- Seals the seam between a cast aluminium lid and a steel hull against hose spray, to IP65.
- The seam is a 730 × 420 mm rectangle with corners cut by 14 mm.
- The lid has a rebate along its outer edge, 9 mm wide and 1.6 mm deep, open to the outside. Inside it, lid and hull meet metal on metal.
- Screw holes of 6.6 mm stand 14 mm in from the edge, about 80 to 130 mm apart.
- Hot smoke and water reach the outside. The lid is opened for service and closed again.
- One per robot, 60 robots a year.

With metal meeting metal inside the rebate, the screws cannot crush the seal; its thickness alone sets the squeeze. Sheet of 2 mm in a 1.6 mm gap is squeezed by 20%.

Silicone stands the heat and recovers after the lid has been opened. A flat ring can be laser cut from sheet, so no mould is needed for 60 a year. One piece has no joints to leak at the corners.

The band is 7.5 mm wide. It starts 0.5 mm inside the hull's edge and ends 1 mm short of the rebate's inner wall. Squeezed rubber keeps its volume, so it spreads into that 1 mm and out through the open side. The band lies wholly outside the screw holes, so it needs no holes of its own and water does not reach the screws from the seam.

CAD program (CadQuery, mm):

```python
"""Lid gasket. Lies in the lid's rebate, outside the screws, which clamp metal on metal."""

from math import sqrt
import cadquery as cq

GASKET = 2
HULL_X, HULL_Y, HULL_CORNER = 365, 210, 14
LID_REBATE = 9


def octagon(inset):
    """The corners of the hull's plan, so far inside its skin."""
    x, y, c = HULL_X - inset, HULL_Y - inset, HULL_CORNER - inset * (2 - sqrt(2))
    return [(c - x, -y), (x - c, -y), (x, c - y), (x, y - c), (x - c, y), (c - x, y), (-x, y - c), (-x, c - y)]


result = (
    cq.Workplane("XY")
    .polyline(octagon(0.5)).close()
    .polyline(octagon(LID_REBATE - 1)).close()
    .extrude(GASKET)
)
```
